Under the floor of a racing quadcopter, this piece keeps four M3 press nuts in place so that the outer arm screws can be driven from above with one tool. From the floor's centre, in millimetres, the nuts sit at (±26.8, −39.8) and (±28.7, 40.3), and M3 screws pass through at (±12.05, −29.5) and (±14, 30) with their heads below. Each nut has a hexagon head 6 across flats, which bears from below, and a 2.8 long shank with a 4.45 knurl, whose tip must stand at least 0.5 into the floor to locate it. Rubber flanges 7.8 across hang under the floor at (±15.25, ±15.25). Tightening to 1 N·m loads each nut with 1.7 kN, and flight adds 59 N. The maker needs 1,500 a year; the underside lands on grass and gravel.

One ring with four legs carries all four nuts, and the four through screws locate it. I rout it from 2 mm phenolic laminate: the knurl gets the full sheet to bite in, and 0.8 mm of the 2.8 mm shank is left to enter the floor.

The seats are 4.2 mm, so the 4.45 mm knurl cuts its own splines. Legs 9 mm wide leave 2.4 mm of wall round each seat. After the seat's lead-in, a nut head bears on about 13 mm², so 1.7 kN presses with 130 MPa. That is high for a laminate, and it needs a tightening test along with the splines' grip.

The ring's rails pass inside the rubber flanges with about 0.5 mm to spare, and the middle is open to save weight. The sheet is cut with its underside up, so the nut lead-ins and the bevel round the outer edge come in the same set-up.

The part in FreeCAD (millimetres):

```python
"""Nut holder."""

import math
import FreeCAD as App
import Part
from FreeCAD import Vector

CAMERA_W = 19  # micro FPV camera, M2 side threads
M3_CLEAR = 3.2
HOLDER_T = 2
UPRIGHT_T = 5
BEVEL, LEAD_IN = 0.5, 0.3
CAGE_GAP = CAMERA_W + 0.1  # clear width between the camera's two side plates, which the front through screws enter from below
FRONT_ROOT = ((CAGE_GAP + UPRIGHT_T) / 2, -29.5)
REAR_ROOT = (14, 30)
SWEEP = 35
ARM_SCREW_AT = 18  # root screw to outer screw
ARM_W = 9
HOLDER_LEG_W = ARM_W  # 2.4 of wall round each seat
HOLDER_RAIL = [(10.8, 22, 4), (10.8, 12, 4), (14.2, 7.5, 4)]
HOLDER_OPENING = [(7, 25, 3), (7, 10.8, 4), (10.2, 6.4, 3)]
NUT_SEAT_D = 4.2  # the knurl cuts its own splines through the whole sheet


def rounded(corners):
    """A face from corners (x, y, radius)."""
    points, spans = [Vector(x, y, 0) for x, y, _ in corners], []
    for k, (_, _, r) in enumerate(corners):
        here = points[k]
        back, on = (points[k - 1] - here).normalize(), (points[(k + 1) % len(points)] - here).normalize()
        half = back.getAngle(on) / 2
        spans.append((here + back * (r / math.tan(half)), here + (back + on).normalize() * (r * (1 / math.sin(half) - 1)), here + on * (r / math.tan(half))))
    edges = []
    for k, (start, middle, end) in enumerate(spans):
        before, following = spans[k - 1], spans[(k + 1) % len(spans)]
        if (following[0] - end).Length < 1e-6:
            # two corners that meet make one round end
            edges.append(Part.Arc(start, end, following[2]).toShape())
            continue
        if (start - before[2]).Length > 1e-6:
            edges.append(Part.Arc(start, middle, end).toShape())
        edges.append(Part.LineSegment(end, following[0]).toShape())
    return Part.Face(Part.Wire(edges))


def both_sides(half):
    """The corners of a left half, and those of the right."""
    return half + [(-x, y, r) for x, y, r in reversed(half)]


def pairs(*places):
    """Each place on the left, and on the right."""
    return [(side * x, y) for x, y in places for side in (1, -1)]


def on_arm(root, along, across=0):
    """A place on a left arm; across counts toward the waist."""
    end, c, s = math.copysign(1, root[1]), math.cos(math.radians(SWEEP)), math.sin(math.radians(SWEEP))
    return (root[0] + along * c + across * s, root[1] + end * (along * s - across * c))


ROOTS = pairs(FRONT_ROOT, REAR_ROOT)
NUTS = pairs(on_arm(FRONT_ROOT, ARM_SCREW_AT), on_arm(REAR_ROOT, ARM_SCREW_AT))

# A ring that passes inside the dampers, with a leg under each arm
half, tip = HOLDER_LEG_W / 2, ARM_SCREW_AT + HOLDER_LEG_W / 2


def leg(root):
    return [(*on_arm(root, 0, -half), 5), (*on_arm(root, tip, -half), half), (*on_arm(root, tip, half), half), (*on_arm(root, 0, half), 5)]


def both_ends(rear):
    return [(x, -y, r) for x, y, r in rear] + rear[::-1]


up = Vector(0, 0, HOLDER_T)
holder = rounded(both_sides(leg(FRONT_ROOT) + both_ends(HOLDER_RAIL) + leg(REAR_ROOT)[::-1])).extrude(up)
holder = holder.makeChamfer(BEVEL, [e for e in holder.Edges if e.BoundBox.ZMax < 0.01])

cuts = [rounded(both_sides(both_ends(HOLDER_OPENING))).extrude(up)]
for x, y in ROOTS:
    cuts.append(Part.makeCylinder(M3_CLEAR / 2, HOLDER_T, Vector(x, y, 0)))
for x, y in NUTS:
    cuts.append(Part.makeCylinder(NUT_SEAT_D / 2, HOLDER_T, Vector(x, y, 0)))
    cuts.append(Part.makeCone(NUT_SEAT_D / 2 + LEAD_IN, NUT_SEAT_D / 2, LEAD_IN, Vector(x, y, 0)))
holder = holder.cut(cuts)

result = holder
Part.show(result)
```
